In a lifting cylinder this member carries up to 45 kN of thrust from the piston to a 20 mm cross pin held between lugs 48 to 52 mm apart. The pins of the cylinder are 661 mm apart when closed and 974 mm at full height, where the member must stop against the lower end of its guide sleeve, 586 mm above the lower pin. The barrel's floor is 108 mm above that pin; the piston is 30 mm long with a 30 mm bore, and the washer and screw that hold it stand 10 mm below it. Workshop dust settles on the exposed length, the upper pin must be greased, and 800 are needed a year.

Buckling at full height sets the diameter. Taken as a 40 mm bar over the whole 974 mm, the Euler load is 275 kN, six times the thrust; 28 mm would leave a factor of only 1.5. I use hardened, ground and chromed shaft, which resists the dust and the wiper's rubbing.

The shoulder for the piston lies 510 mm below the pin. Closed, that leaves 661 - 510 - 30 - 10 - 108 = 3 mm above the barrel's floor. Below it a 30 mm spigot with an O-ring groove takes the piston, and its end is drilled for an M6 screw.

A round groove 389.5 mm below the pin takes a 2.5 mm wire ring, which meets the guide sleeve exactly at full height. The 20 mm eye is drilled and reamed straight through the rod, so no separate head is welded on. A hole from the top end brings grease to the pin.

The model, in FreeCAD:

```python
"""Rod, upright along z from the axis of its upper pin; only BARREL_TOP and GLAND_END are heights above the lower pin."""

import FreeCAD as App
import Part
from FreeCAD import Vector

ARM = 900
HIGH = 47.4
RUN = 0.06
FOOT_PIN, HEAD_PIN = (ARM - 50, -50), (230, 66)  # on the lower outer and the upper inner arm
RAM_PIN = 20
ROD_D = 40
BARREL_TOP = 622
ROD_TOP = 20
PISTON_Z = -510
PISTON_L = 30
SPIGOT = 30
GLAND_END = BARREL_TOP - 36
RING_WIRE = 2.5  # the rod's stop ring


def turned(section):
    """A round piece about z, from the corners (diameter, z) of its half section."""
    points = [Vector(d / 2, 0, z) for d, z in section]
    face = Part.Face(Part.makePolygon(points + points[:1]))
    return face.revolve(Vector(0, 0, 0), Vector(0, 0, 1), 360)


def at(slope, x, z):
    return App.Rotation(Vector(0, 1, 0), slope).multVec(Vector(x, 0, z))


def strut_length(slope):
    """Between the cylinders' pins when the arms stand at this slope."""
    return at(slope, *FOOT_PIN).distanceToPoint(at(-slope, *HEAD_PIN))


PISTON_END, O_RING_Z = PISTON_Z - PISTON_L, PISTON_Z - 10
STOP_RING_Z = GLAND_END - strut_length(HIGH) - RING_WIRE / 2  # it meets the guide sleeve at full height
ROD = [(0, PISTON_END + 0.2), (SPIGOT - RUN - 2, PISTON_END + 0.2), (SPIGOT - RUN, PISTON_END + 2), (SPIGOT - RUN, O_RING_Z - 1.7), (26, O_RING_Z - 1.7),
       (26, O_RING_Z + 1.7), (SPIGOT - RUN, O_RING_Z + 1.7), (SPIGOT - RUN, PISTON_Z), (ROD_D, PISTON_Z), (ROD_D, ROD_TOP - 2), (ROD_D - 2, ROD_TOP), (0, ROD_TOP)]

stop_ring = Part.makeTorus(ROD_D / 2, RING_WIRE / 2 + 0.05, Vector(0, 0, STOP_RING_Z))
pin = Part.makeCylinder(RAM_PIN / 2, 2 * ROD_D, Vector(0, -ROD_D, 0), Vector(0, 1, 0))
lubricator = Part.makeCylinder(3, ROD_TOP)
piston_screw = Part.makeCylinder(3, ROD_TOP, Vector(0, 0, PISTON_END))

result = turned(ROD).cut(stop_ring).cut(pin).cut(lubricator).cut(piston_screw)
Part.show(result)
```
